Each of a pallet stacker's two legs runs from the frame to the load rollers, inside a fork that comes down over it. Along the leg, y = 0 is the fork heel. Two cross walls of the frame hold it, with outer faces at y = -505 and -245. The mast's foot plate sits on its top, held by two M16 screws at y = -220 and -160. At the front, two cheeks 88.9 mm apart grip it from y = 480 and carry the roller pivot at y = 700; the rollers reach back to y = 605. Ahead of y = -57 the fork leaves a channel 124 mm wide. The fork's underside stops 78.6 mm above the floor, on 3 mm rests on the leg, and at least 20 mm must stay clear below. The pivot pushes up with 8.4 kN. 240 a year.

Height is the scarce dimension: 55 mm remains between the rests and the floor clearance. A solid 50.8 mm plate of S355 uses nearly all of it, and flame cutting gives the outline in one step.

The width follows the bending moment. At y = -75 the lever is 775 mm, and 8.4 kN over a section 114 by 50.8 mm gives 133 MPa. This waist leaves 5 mm a side in the fork's channel. Under the mast the leg widens to 144 mm, because the M16 threads cut into its top; at 114 mm the stress there would rise to about 170 MPa. Toward the cheeks it narrows to 88.9 mm, where the moment is small. Radii of 60 mm ease each change of width.

The leg ends at y = 590, 15 mm short of the rollers. The threads are blind, 30 mm deep, so the underside stays closed.

CAD program (build123d, mm):

```python
"""Leg."""

import math
from build123d import *

def grid(us, vs):
    return [(u, v) for u in us for v in vs]


def both(u):
    return (-u, u)


pitch = {3: 0.5, 4: 0.7, 5: 0.8, 6: 1, 8: 1.25, 10: 1.5, 12: 1.75, 16: 2}
core = {3: 2.5, 4: 3.3, 5: 4.2, 6: 5, 8: 6.8, 10: 8.5, 12: 10.2, 16: 14}
drive_wall_y = -505
fork_x = 190
leg_w = 88.9
leg_h = 50.8
leg_end = 590
leg_root, leg_waist, leg_steps = 144, 114, (-460, -300, -130, -75, 320, 470)  # widths under the mast and under the fork, and where they change
foot_bolts = grid(both(fork_x), (-220, -160))
CUT = Mode.SUBTRACT
SIGN = {"x": 1, "y": -1, "z": 1}


def plane(axis, level):
    """The sketch plane square to an axis: (y, z) on x, (x, z) on y, (x, y) on z."""
    return {"x": Plane.YZ, "y": Plane.XZ, "z": Plane.XY}[axis].offset(SIGN[axis] * level)


def point(axis, level, spot):
    u, v = spot
    return {"x": (level, u, v), "y": (u, level, v), "z": (u, v, level)}[axis]


def pull(sketch, axis, start, end, mode=Mode.ADD):
    extrude(sketch.sketch, amount=abs(end - start), dir=point(axis, math.copysign(1, end - start), (0, 0)), mode=mode)


def outline(corners):
    """A face inside corners (u, v) or (u, v, radius)."""
    with BuildSketch(mode=Mode.PRIVATE) as face:
        with BuildLine():
            Polyline([c[:2] for c in corners], close=True)
        make_face()
        for u, v, *radius in corners:
            if radius:
                fillet(face.vertices().sort_by_distance((u, v, 0))[0], radius[0])
    return face.sketch


def symmetric(half):
    return [*half, *[(-c[0], *c[1:]) for c in reversed(half) if c[0]]]


def prism(axis, corners, start, end, mode=Mode.ADD):
    with BuildSketch(plane(axis, start)) as sketch:
        add(outline(corners))
    pull(sketch, axis, start, end, mode)


def rounds(axis, spots, d, start, end, mode=Mode.ADD):
    with BuildSketch(plane(axis, start)) as sketch:
        with Locations(*spots):
            Circle(d / 2)
    pull(sketch, axis, start, end, mode)


def holes(axis, spots, d, start, end):
    rounds(axis, spots, d, start, end, CUT)


def blind_threads(axis, spots, d, face, depth):
    """Tapped from the face to a signed depth, and drilled three pitches further."""
    holes(axis, spots, d, face, face + depth)
    holes(axis, spots, core[d], face, face + depth + math.copysign(3 * pitch[d], depth))


with BuildPart() as part:
    widths = (leg_w, leg_root, leg_root, leg_waist, leg_waist, leg_w)
    prism("z", symmetric([(leg_w / 2, drive_wall_y), *[(width / 2, y, 60) for width, y in zip(widths, leg_steps)], (leg_w / 2, leg_end)]), 0, leg_h)
    blind_threads("z", [(0, y) for x, y in foot_bolts if x > 0], 16, leg_h, -30)

result = part.part
```
